A tracked mower's sprocket overhangs its 4 mm side plate, and this stiffener on the plate's inner face leads the resulting moment down to the track beam. Two serve each gearmotor, 84 mm behind and 75 mm ahead of the sprocket axis; with both sides that makes 2,400 a year. Heights from that axis: the motor's bolts lie at +14 and -44 mm, the beam joins the plate's outside from -120 to -140 mm, the plate's lower edge is at -144 mm, and wiring runs along the plate from +130 mm up. A lifting deck passes 28 mm from the plate's inner face. At peak the track pulls with 1,330 N, 84 mm outside the plate's middle, and each stiffener takes up to half the moment. It lives in wet grass and slush.

Each rib has to take 1,330 N × 84 mm / 2 = 56 N m. I stand a flat 6 mm plate on edge, 22 mm deep, which leaves 6 mm to the passing deck. Its section modulus is 6 × 22² / 6 = 484 mm³, so it sees 115 MPa even without help from the side plate, about half of S235's yield.

It runs from 140 mm below the sprocket axis, level with the beam's joint, to 117 mm above, just under the wiring. The full depth covers both rows of motor bolts. Over the top 70 mm, where little moment is left, it tapers to 6 mm. The lower end stops 4 mm short of the plate's edge and leaves room for the weld. As a flat outline it is only laser-cut, then welded in and powder-coated with the frame.

The model, in build123d:

```python
"""Side rib."""

from functools import cache
from build123d import *

PLATE = 4
LEVER = 6
HALF = 290
INSIDE = HALF - PLATE
KEEL_Z = 124
RIB_WIDTH = 22
RIB_Z0 = KEEL_Z + 4
RIB_Z1 = 385


def rounded(corners):
    """A face with straight sides; a corner is (u, v), or (u, v, radius) where it is rounded."""
    with BuildSketch() as face:
        Polygon(*[c[:2] for c in corners], align=None)
        for u, v, radius in (c for c in corners if len(c) == 3):
            fillet(face.vertices().sort_by_distance((u, v, 0))[0], radius)
    return face.sketch


@cache
def make_side_rib():
    """It takes the overhung sprocket's moment from the gearmotor down to the beam.

    z is measured from the ground, with the sprocket axis at z = 268, and y from the mower's middle; x = 0 is the middle of the rib's thickness.
    """
    edge = INSIDE - RIB_WIDTH
    with BuildPart() as rib:
        extrude(Plane.YZ * rounded([(INSIDE, RIB_Z0), (INSIDE, RIB_Z1), (INSIDE - LEVER, RIB_Z1), (edge, RIB_Z1 - 70, 20), (edge, RIB_Z0, 6)]), amount=LEVER / 2, both=True)
    return rib.part


result = make_side_rib()
```
